When the wire size changes, an operator resets a laser's height by handwheel and wants to find the old setting again. This part shows the height.

- It is glued to the front of an upright column, on a flat strip 24 mm wide between a groove at the left and the column's rounded edge at the right.
- The index is the level lower edge of a plate that travels past the column's right edge, 4 mm to the right of it and 3 mm behind the column's front.
- Travel: 20 mm below the zero setting to 212 mm above it.
- One turn of the wheel moves the index 4 mm.
- It must stay readable after years of wiping with solvent.
- 60 a year.

A reading should match what the hand does, so there is one tick for each turn of the wheel, every 4 mm from −20 to 212: 59 ticks in all. Every fifth is 10 mm long and the others 5 mm, which lets the eye count in steps of 20 mm. All of them end 1 mm from the right edge, on the side of the moving index. The index lies 4 mm behind the ticked face, so it must be read with the eye level with it: seen from 45° above, it reads 4 mm too high, which is a whole turn.

Ticks alone would not show the height: the twelve long ones look alike, so an old setting could only be found by counting from an end. The height is therefore engraved just above each long tick, from −20 to 200, in figures 3 mm high. The longest numbers take 6.3 mm of the 8 mm to the left of the short ticks.

Printing would wear off under solvent. The ticks are engraved 0.3 mm deep and 0.15 mm wide in stainless 304, and the figures as deep, in straight strokes 0.3 mm wide. The same laser program then cuts the outline, so ticks and edge cannot shift against each other.

The strip is 14 mm wide, which fits the flat with room to spare. At 244 mm long it runs 6 mm past the last tick at each end. It is 1 mm thick, so 0.7 mm remains under the engraving.

CAD program (build123d, mm):

```python
"""Height scale."""

from build123d import *

LIFT_TRAVEL = (-20, 212)
SCALE = (14, 244, 1)
SCALE_STEP = 4
FIGURE_STEP, FIGURE_STROKE, FIGURE_PITCH = (1.4, 1.35), 0.3, 2.3  # with its strokes, a figure is 1.7 wide and 3 high
FIGURE_AT = (-1.05, 0.65)  # the last figure's lower left corner, from the strip's middle and from the tick


def plate(width, height, radius=0, centre=(0, 0), plane=Plane.XY):
    """The sketch of a rectangle, with round corners if it has a radius."""
    with BuildSketch(plane) as sketch:
        with Locations(centre):
            if radius:
                RectangleRounded(width, height, radius)
            else:
                Rectangle(width, height)
    return sketch.sketch


def figure(strokes):
    """The sketch of a figure in straight strokes; their ends are given in steps from its lower left corner."""
    across, up = FIGURE_STEP
    with BuildSketch() as sketch:
        for x0, y0, x1, y1 in strokes:
            with Locations((across * (x0 + x1) / 2, up * (y0 + y1) / 2)):
                Rectangle(across * (x1 - x0) + FIGURE_STROKE, up * (y1 - y0) + FIGURE_STROKE)
    return sketch.sketch


# All that multiples of 20 need, up to 200
FIGURES = {
    "-": figure([(0, 1, 1, 1)]),
    "0": figure([(0, 0, 0, 2), (1, 0, 1, 2), (0, 0, 1, 0), (0, 2, 1, 2)]),
    "1": figure([(1, 0, 1, 2)]),
    "2": figure([(0, 2, 1, 2), (1, 1, 1, 2), (0, 1, 1, 1), (0, 0, 0, 1), (0, 0, 1, 0)]),
    "4": figure([(0, 1, 0, 2), (0, 1, 1, 1), (1, 0, 1, 2)]),
    "6": figure([(0, 0, 0, 2), (0, 2, 1, 2), (0, 1, 1, 1), (1, 0, 1, 1), (0, 0, 1, 0)]),
    "8": figure([(0, 0, 0, 2), (1, 0, 1, 2), (0, 0, 1, 0), (0, 1, 1, 1), (0, 2, 1, 2)]),
}


SCALE_TICKS = [(k * SCALE_STEP, 10 if k % 5 == 0 else 5) for k in range(LIFT_TRAVEL[0] // SCALE_STEP, LIFT_TRAVEL[1] // SCALE_STEP + 1)]

width, length, thickness = SCALE
with BuildPart() as strip:
    extrude(plate(width, length, 1, (0, sum(LIFT_TRAVEL) / 2)), amount=thickness)
    with BuildSketch(Plane.XY.offset(thickness)):
        for y, tick in SCALE_TICKS:
            with Locations((width / 2 - 1 - tick / 2, y)):
                Rectangle(tick, 0.15)
            if tick == 10:  # the long ticks bear their height
                for k, name in enumerate(reversed(str(y))):
                    with Locations((FIGURE_AT[0] - k * FIGURE_PITCH, y + FIGURE_AT[1])):
                        add(FIGURES[name])
    extrude(amount=-0.3, mode=Mode.SUBTRACT)

result = strip.part
```
